This is the turning output of a robot's shoulder-size joint. Heights are from the mouth of the joint's fixed half, positive inward.

- Next link: a 118 mm socket from −1 to −16. Some links hold by six M6 screws on a 100 mm circle, first at 15°, and a 6 mm dowel at 0°. Others hold by ten radial M5 screws at −11, every 30° except 0° and 180°, reaching 8 mm in. A 1.5 mm O-ring seals the socket.
- Bearing inner ring: 70 mm bore, from 5 to 18, to be clamped.
- Seal lip: on 80 mm, from 2.6 to 3.6.
- Clamping disc and gear cup: 28 mm bores from 18 to 26, held by ten M6 screws on a 42 mm circle, 12 kN each. The disc's hub, 69 mm across, reaches down to 17.87 and is turned in grades of 0.02 mm.
- A 14.99 mm steel tube is pressed in on the axis from 0 inward, and holds its liner's flare, 0.3 mm thick, against the flange; wires need 13 mm beyond it.
- Torque: 250 N m at the peak, 277 if the brake slips. Grease must stay inside.
- 600 a year.

Everything here runs about one axis, so journal, seal land and spigot are turned in one chucking. The material is 7075-T6: each cup screw pulls 12 kN on 12 mm of thread, about 65 N/mm² of shear at the core. Friction under the ten screws carries 10 × 12 × 0.15 = 18 kN, and 277 N m on a 21 mm radius asks for 13.

The journal ends at 17.8, 0.2 mm short of the bearing. The disc is picked so that the screws draw it down 0.07 mm on the ring before its hub seats here; so it clamps even a narrow ring. The 80 mm land runs 1.1 mm past the lip and is hard anodised against wear. A 0.8 mm radius joins it to the 6 mm web.

One flange serves both kinds of link, so it has face threads, a dowel hole and radial threads. All are blind, which keeps the grease in. The tube's seat is bored to 14.95 mm for a 0.04 mm press. An 88 mm dish lightens the outer face.

The model, in FreeCAD:

```python
"""Output flange 32."""

import math
import FreeCAD as App
import Part
from FreeCAD import Vector

GAP = 1  # between housings that turn on each other
SLIP = 0.04
SPIGOT_PLAY = 0.08
PRESS = 0.02
LEAD_IN = 0.5
TUBE_PRESS = 0.04  # of the steel guide tube in its aluminium flange, which grows more when hot
SNUG = 0.01  # the play of the pilots that centre the gear's mesh and the encoder discs, which are ground or fine-turned to H6/h5
PITCH = {2: 0.4, 2.5: 0.45, 3: 0.5, 4: 0.7, 5: 0.8, 6: 1, 8: 1.25}
POINT = 140  # drills
NIP = 0.2  # a seat is so much shorter than its bearing, so that the screws clamp even the narrowest ring of a lot

# z runs from the housing's mouth inward; the output flange stands out below z = 0
tube_d = 15
socket = 118
spigot = 15
lock = (5, 12)  # radial screws: thread, length
lock_angles = (30, 60, 90, 120, 150, 210, 240, 270, 300, 330)
clock = 15  # first of the six axial screws
dish = 88
web = 6
face = (100, 6, 16)  # axial screws into the flange: circle, thread, length
dowel = (6, 12)  # on the same circle: diameter, length
ring = 5
seal = (80, 90, 4)  # bore, outside, width
roller = (70, 100, 13)  # crossed roller bearing: bore, outside, width
disc = (80, 4)  # diameter, thickness
nose = 28
boss = (54, 4)  # flexspline's boss: diameter, thickness
boss_screws = (42, 10, 6, 20)  # circle, count, thread, length

roller_end = ring + roller[2]
cup_start = roller_end + disc[1]
lock_z = (ring + spigot) / 2
flange_face = -GAP - spigot

CORD_DEPTH = 1.2
CORD_GROOVE = 2
LAND_LEAD = 0.3  # the output seal's land runs on 1.1 past the lip before this chamfer
LAND_ROOT = 0.8  # the radius between that land and the flange's web
TUBE_WALL, LINER = 1, 0.3


class Round(float):
    """A corner's radius, where a plain number is a chamfer."""


def half_section(*corners):
    """The face that is revolved about Z, from square corners (diameter, z) or (diameter, z, chamfer or Round)."""
    points = [Vector(d / 2, 0, z) for d, z, *_ in corners]
    edges = []
    first = last = None
    for k, corner in enumerate(corners):
        p = points[k]
        before = after = p
        if len(corner) == 3:
            size = corner[2]
            before = p + (points[k - 1] - p).normalize() * size
            after = p + (points[(k + 1) % len(points)] - p).normalize() * size
        if last is None:
            first = before
        else:
            edges.append(Part.LineSegment(last, before).toShape())
        if len(corner) == 3:
            if isinstance(size, Round):
                centre = before + after - p
                middle = centre + (p - centre).normalize() * size
                edges.append(Part.Arc(before, middle, after).toShape())
            else:
                edges.append(Part.LineSegment(before, after).toShape())
        last = after
    edges.append(Part.LineSegment(last, first).toShape())
    return Part.Face(Part.Wire(edges))


def ring_section(bore, outside, start, end):
    return half_section((bore, start), (outside, start), (outside, end), (bore, end))


def revolve(section):
    return section.revolve(Vector(0, 0, 0), Vector(0, 0, 1), 360)


def polar(radius, angle, z=0):
    return Vector(radius * math.cos(math.radians(angle)), radius * math.sin(math.radians(angle)), z)


def circle_of(diameter, count, z, first=0):
    return [polar(diameter / 2, first + 360 * k / count, z) for k in range(count)]


UP, DOWN = Vector(0, 0, 1), Vector(0, 0, -1)


def hole_shape(at, way, d, depth, tap=0, tap_depth=0):
    """A blind hole from `at` along `way`; depth is that of its full diameter."""
    step = [(tap, 0), (tap, tap_depth), (d, tap_depth)] if tap else [(d, 0)]
    tip = depth + d / 2 / math.tan(math.radians(POINT / 2))
    cutter = revolve(half_section((0, 0), *step, (d, depth), (0, tip)))
    cutter.Placement = App.Placement(at, App.Rotation(UP, way))
    return cutter


def tapped(at, way, thread, depth):
    """depth: how far the screw goes into the hole."""
    pitch = PITCH[thread]
    more = 2 * pitch
    return hole_shape(at, way, round(thread - pitch, 1), depth + 2 * more, thread, depth + more)


def lock_threads(z):
    """The radial threads in a spigot."""
    return [tapped(polar(socket / 2, a, z), polar(-1, a), lock[0], lock[1] - 3.5) for a in lock_angles]


def output_flange_holes():
    """All are blind, so that none passes the seals by."""
    reach = boss_screws[3] - boss[1] - disc[1]
    return ([tapped(p, DOWN, boss_screws[2], reach) for p in circle_of(*boss_screws[:2], roller_end - NIP)]
            + [tapped(p, UP, face[1], face[1] + 3) for p in circle_of(face[0], 6, flange_face, clock)]
            + [hole_shape(polar(face[0] / 2, clock - 15, flange_face), UP, dowel[0], dowel[1] / 2 + 1)]
            + lock_threads(-GAP - lock_z))


outside, end = socket - SPIGOT_PLAY, cup_start + boss[1] - 0.5
way, seat, floor, journal = tube_d - 2 * TUBE_WALL, tube_d - SNUG - TUBE_PRESS, -GAP - web, roller[0] + PRESS / 2
flange = revolve(half_section(
    (dish, flange_face, LEAD_IN), (outside, flange_face, LEAD_IN), (outside, -GAP), (seal[0], -GAP, Round(LAND_ROOT)),
    (seal[0], ring, LAND_LEAD), (journal, ring), (journal, roller_end - NIP, LEAD_IN), (nose - SLIP, roller_end - NIP), (nose - SLIP, end, 0.3),
    (seat, end, 0.3), (seat, -LINER), (way, -LINER), (way, floor, Round(4)), (dish, floor, Round(1))))
flange = flange.cut(revolve(ring_section(socket - 2 * CORD_DEPTH, socket, -GAP - 2 * CORD_GROOVE, -GAP - CORD_GROOVE)))
flange = flange.cut(output_flange_holes())

result = flange
Part.show(result)
```
